Two M4 bolts, 16 mm apart and tightened to 3.3 kN each, clamp the hollow aluminium root of a drone's arm between two plates 35 mm apart, and something inside must keep the root's 2 to 2.4 mm walls from caving in. The root's inner flats are 10.6 mm wide and 30.2 mm apart, plus or minus 0.16 mm; measured from the inner bolt's axis, a connector that begins 14 mm further in needs 9 mm to slide outward, and 3.5 mm leads pass on both sides with their centres 6 mm from the middle plane. The yearly need is 6,000.

Without a prop, 6.6 kN would bend the root's wall, which under the load is 2.4 mm thick and 35 mm long less two 4.2 mm holes, at about 0.32 × 6,600 N × 17 mm / (26.6 × 2.4² / 6 mm³) = 1,400 MPa, so it would fold. A solid block carries the load straight across.

It is 24 × 8 × 30 mm, sawn from 6061-T6 flat bar, drilled and milled to height. One block replaces two loose sleeves and goes in with both holes in line. At 8 mm wide it leaves 0.25 mm to each lead. The arm's shaking could chafe the leads' insulation through on sharp edges, so its four upright ones are milled round, to a radius of 0.5 mm. It ends 4 mm beyond each bolt's axis, so the connector has 10 mm to part.

Height is the one close size. Held within 0.04 mm, the tallest block just enters when the flats are at their closest, 30.04 mm, and the bolts close what play remains.

The holes are 4.2 mm, with a small lead-in at one end for the bolts. The bearing faces keep about 156 mm², so 42 MPa, well below yield.

The part in build123d (millimetres):

```python
"""Root spacer. Props the root's walls from inside, so that both bolts (3.3 kN each) press the plates on its flats, with 25 MPa: friction holds 1.65 kN a flat, and full thrust asks 1.43.
The origin is the middle of its lower end, midway between the bolts; the inner bolt's axis is at x = -8."""

import math
from build123d import *

LEAD_IN = 0.3
ROOT_BOLT_R, ROOT_BOLT_HOLE = (69, 85), 4.2
SPACER = (24, 8, 30)
SPACER_EDGE = 0.5  # radius of its upright edges, so that they don't chafe the leads
SPACER_R = sum(ROOT_BOLT_R) / 2
ADD = Mode.ADD
CUT = Mode.SUBTRACT
UP = (0, 0, 1)
OUT = (1, 0, 0)
ON_FLOOR = (Align.CENTER, Align.CENTER, Align.MIN)


def level(z, way=1):
    """A sketch plane at height z that extrudes up (1) or down (-1), where the sketch's y runs the other way."""
    return Plane((0, 0, z), x_dir=OUT, z_dir=(0, 0, way))


def rectangle(plane, at, size, r=0):
    with BuildSketch(plane) as sketch:
        with Locations(at):
            RectangleRounded(*size, r) if r else Rectangle(*size)
    return sketch.sketch


def pad(plane, at, size, height, r=0, draft=0, mode=ADD):
    add(extrude(rectangle(plane, at, size, r), height, taper=draft, mode=Mode.PRIVATE), mode=mode)


def peg(at, way, d, length, draft=0, mode=ADD):
    """A round boss from a point along a direction, narrowing by its draft."""
    with Locations(Plane(at, z_dir=way).location):
        if draft:
            Cone(d / 2, d / 2 - length * math.tan(math.radians(draft)), length, align=ON_FLOOR, mode=mode)
        else:
            Cylinder(d / 2, length, align=ON_FLOOR, mode=mode)


def hole(at, way, d, depth, draft=0):
    peg(at, way, d, depth, draft, CUT)


def mouth(at, way, d, size=2 * LEAD_IN):
    """The lead-in of a hole."""
    peg(at, way, d + 2 * size, size + 0.5, 45, CUT)


SPACER_HOLES = [r - SPACER_R for r in ROOT_BOLT_R]

with BuildPart() as spacer:
    pad(level(0), (0, 0), SPACER[:2], SPACER[2], SPACER_EDGE)
    for x in SPACER_HOLES:
        hole((x, 0, 0), UP, ROOT_BOLT_HOLE, SPACER[2])
        mouth((x, 0, 0), UP, ROOT_BOLT_HOLE, LEAD_IN)

result = spacer.part
```
